A sliding bar has to turn the spin of a toy's wheel axle into the rocking of its front legs. Datum: centre plane x = 0, axle at y = 0 and z = 10, floor z = 0; y to the tail, mm.

On the axle turns a nylon eccentric, 6.8 across with 2 throw, from x = 21.2 to 23.1. Next to it are a gearbox face at x = 20.9 and the wheel at x = 23.3. A bulge of the gearbox, of radius 6.9 about y = −14.9, z = 10, stands out to x = 22.6. The head of a gearbox screw, 3.2 across at y = 9.6, z = 10, stands out to x = 22.3.

Two ABS guide pins, 3.4 across, stand at x = 10.3, y = −11.4 and 7.2. The pin to be driven, also 3.4, is at (8,−67) and swings on an 8 mm lever. All three have shoulders at z = 17.6 and 5 mm caps at z = 19. The shell is at z = 21.1.

Stroke is 2 each way, 250 times a minute. Running takes 0.009 N m at the axle. If the legs jam, the motor stalls at 0.04 N m there: 20 N at mid-stroke, and more toward the ends. 100,000 a year.

Acetal slides well on nylon and ABS and is stiff for a plastic, so one moulding can be fork, slide and pushrod.

The fork is 1.65 mm thick and hangs in the 2.4 mm gap between gearbox and wheel. Its slot takes the eccentric with 0.2 to 0.3 mm of play. At axle height each prong is only about 2.2 mm wide, because at full stroke it passes the bulge, or behind the axle the screw's head, by 0.3 mm; higher up it widens to about 3.6 mm. At mid-stroke, with the stalled motor's full 20 N at z = 8, the section at z = 11.2 sees 20 × 3.2/(1.42 × 2.18²/6) = 57 MPa, close under acetal's yield of about 65.

The strap to the far pin is 3.4 by 1.2 mm and 56 mm long. Flat, it would buckle at about 4 N; a rib 1.8 mm high raises that to roughly 35 N. The rib stops short of the caps, which costs a little of that. The far hole is 0.4 mm longer across, since the lever's arc moves its pin sideways by 0.25 mm.

In a jam away from mid-stroke, the motor's full torque would be too much for the bar. At 1.73 mm from the middle the eccentric has only 1 mm of lever left, so 0.04 N m would push with 40 N. That is more than the strap's 35 N, and with the push at z = 9 the prong would see 40 × 4/(1.46 × 2.73²/6) = 88 MPa at z = 13, well past yield. To stay under yield it would have to be 3.2 mm wide there, and would rub on the bulge at full stroke. So the board's designer is asked to limit this motor's current to 0.3 A, half of what it draws when stalled. The axle then gets at most 0.02 N m, twice what running takes, and the bar is drawn for that: it relies on the limit. The push is then at most 20 N up to that point, and over the last 0.27 mm the bar's own give, about 0.05 mm per newton, keeps it under 30 N, less than the strap's 35 N. With that at z = 10, the prong sees at most 30 × 6/(1.54 × 3.64²/6) = 53 MPa at z = 16.

The model, in FreeCAD:

```python
"""Fork bar. It slides on two guides. The fork straddles the crank, and a thick arm and pad lead its force to the strap, whose rib keeps it from buckling."""

import math

import FreeCAD as App
import Part
from FreeCAD import Vector

DRAFT = 1.0
SLOPE = math.tan(math.radians(DRAFT))
FINE = 0.7 * SLOPE  # draft of the fork and its slot
PLAY = 0.2  # across a moulded pivot
FLOAT = 0.1  # at each end of a pivot
WASHER_D = 5
SHOULDER_Y = -67
THROW = 2
LEVER = 8
PIN_D = 3.4
YOKE_Z1 = 17.6
LINK_T, LINK_W, LINK_RIB, EYE_D = 1.2, 3.4, 1.8, 5.6
LINK_Z = YOKE_Z1 + FLOAT
GUIDE_X = 10.3
GUIDES_Y = (-11.4, 7.2)
FORK_X, FORK_T, FORK_Z = 21.25, 1.65, 6
PRONG = [(1.5, FORK_Z), (2.15, 9), (2.2, 11.2), (3.6, 16), (3.7, LINK_Z + LINK_T + LINK_RIB)]  # width and z
WHEEL_D = 20
AXLE_Z = WHEEL_D / 2
CRANK_D = 6.8


def both_sides(half):
    """An outline or a set of corners from its left half."""
    return [*half, *[(-x, *rest) for x, *rest in reversed(half) if x]]


def prism(points, along):
    """A polygon extruded along a vector."""
    return Part.Face(Part.makePolygon(points + points[:1])).extrude(along)


def oblong(a, b, width, height):
    """An upright block with round ends about a and b."""
    along = (b - a).normalize() * (width / 2)
    side = Vector(-along.y, along.x, 0)
    outline = [
        Part.LineSegment(a - side, b - side),
        Part.Arc(b - side, b + along, b + side),
        Part.LineSegment(b + side, a + side),
        Part.Arc(a + side, a - along, a - side),
    ]
    return Part.Face(Part.Wire([c.toShape() for c in outline])).extrude(Vector(0, 0, height))


gap, slot, wide, top = (CRANK_D + PLAY) / 2, PIN_D + PLAY, EYE_D + 0.2, PRONG[-1][1]
clear = WASHER_D / 2 + THROW + 0.5  # from a guide's middle to what must stay clear of its cap
guide, pin = Vector(GUIDE_X, GUIDES_Y[0], LINK_Z), Vector(LEVER, SHOULDER_Y, LINK_Z)
ahead = (pin - guide).normalize()

# fork, drafted across its thickness, and its slot
outline = both_sides([(gap + w, z) for w, z in PRONG])
fork = prism([Vector(FORK_X, y, z) for y, z in outline], Vector(FORK_T, 0, 0))
taper = FINE * (top - FORK_Z)
fork = fork.common(prism([
    Vector(FORK_X, -20, top),
    Vector(FORK_X + FORK_T, -20, top),
    Vector(FORK_X + FORK_T - taper, -20, FORK_Z),
    Vector(FORK_X + taper, -20, FORK_Z),
], Vector(0, 40, 0)))
slot_top = AXLE_Z + THROW + gap + 0.5
outline = both_sides([(gap + 0.08, FORK_Z), (gap + 0.08 - FINE * (slot_top - FORK_Z), slot_top)])
fork = fork.cut(prism([Vector(FORK_X - 1, y, z) for y, z in outline], Vector(4, 0, 0)))

# pad and arm
pad = Part.makeBox(wide, GUIDES_Y[1] - GUIDES_Y[0] - 2 * clear, top - LINK_Z,
                   Vector(GUIDE_X - wide / 2, GUIDES_Y[0] + clear, LINK_Z))
arm = Part.makeBox(FORK_X + 0.5 - GUIDE_X, 2 * (GUIDES_Y[1] - clear), top - LINK_Z,
                   Vector(GUIDE_X, clear - GUIDES_Y[1], LINK_Z))

# strap with its eye and guide slots
travel = Vector(0, THROW + PLAY / 2, 0)
guides = [Vector(GUIDE_X, y, LINK_Z) for y in GUIDES_Y]
eye = Vector(LEVER - 0.15, SHOULDER_Y, LINK_Z)
half = Vector(0.2, 0, 0)
link = oblong(guides[0] - travel, guides[1] + travel, wide, LINK_T).multiFuse([
    oblong(guide, pin, LINK_W, LINK_T),
    oblong(eye - half, eye + half, wide, LINK_T),
])
link = link.cut(oblong(eye - half, eye + half, slot, LINK_T))
for p in guides:
    link = link.cut(oblong(p - travel, p + travel, slot, LINK_T))

# rib
start, end = guide + ahead * (clear + LINK_T / 2), pin - ahead * (WASHER_D / 2 + 1)
rib = oblong(start, end, LINK_T, LINK_T + LINK_RIB)

result = fork.multiFuse([pad, arm, link, rib]).removeSplitter()
Part.show(result)
```
